A gimbal's arch, made of two parallel plates, rolls on pairs of flanged ball bearings, 3 x 10 x 4. The two bearings of a pair share one line. Please design what stands between them and sets their distance.

From the arch's midplane, the plates' outer faces are at 25 on both sides. The bearing flanges, 1 mm thick and on the outer side of each bearing, must stand 0.2 clear of those faces. An inner ring's end face is 5.2 across, and anything wider touches the shield or outer ring, which turn. An M3 screw comes through each bearing from outside and reaches 6.2 beyond it.

The edges of the arch pass 5 from the bearings' line. In a hard landing a pair carries about 62 N. 600 a year.

This is a distance piece, and its length is the size that matters. A flange's inner face belongs at 25.2, so the bearing's outer end is at 26.2 and its inner end at 22.2. The piece is therefore 44.4 long, faced on the lathe.

I turn it from 6 mm aluminium bar. That leaves 2 mm to the arch's edge and enough wall round an M3 thread. At full diameter the ends would rub on the bearings' turning parts, so a 0.5 chamfer brings each down to a 5 mm land, which bears on the inner ring only.

Each end is tapped 8 deep in a 10.5 hole, so the screw's 6.2 of reach never bottoms and the bearing is always clamped. Once tightened, screws, inner rings and spacer form one stiff bar across the arch.

The model, in CadQuery:

```python
"""Roller axle. It lies along z with one end at z = 0, so the arch's midplane is at half its length."""

import cadquery as cq

SHEET = 2
M3 = 3
TAP_DEPTH, DRILL_DEPTH = 8, 10.5
SPACER_D = 6
YOKE_GAP = 46
YOKE_FACE = YOKE_GAP / 2 + SHEET
ROLLER = (3, 10, 4, 5.2)  # F623, flange 11.5 x 1
ROLLER_FLANGE = (11.5, 1)
ROLLER_FLOAT = 0.2
ROLLER_FACE = YOKE_FACE + ROLLER_FLOAT + ROLLER_FLANGE[1]
ROLLER_AXLE_L, ROLLER_LAND_D = 2 * (ROLLER_FACE - ROLLER[2]), 5


def tapped_hole(d=M3, pitch=0.5, thread=TAP_DEPTH, depth=DRILL_DEPTH):
    """A blind tapped hole from z = 0 downward."""
    core = (d - pitch) / 2
    return (
        cq.Workplane("XZ")
        .polyline([(0, 0), (d / 2, 0), (d / 2, -thread), (core, -thread), (core, -depth), (0, -depth - 0.6 * core)])
        .close()
        .revolve(360, (0, 0), (0, 1))
    )


length = ROLLER_AXLE_L
land = ROLLER_LAND_D

rod = (
    cq.Workplane("XY")
    .circle(SPACER_D / 2)
    .extrude(length)
    .edges("%CIRCLE")
    .chamfer((SPACER_D - land) / 2)
    .cut(tapped_hole().mirror("XY"))
    .cut(tapped_hole().translate((0, 0, length)))
)

result = rod
```
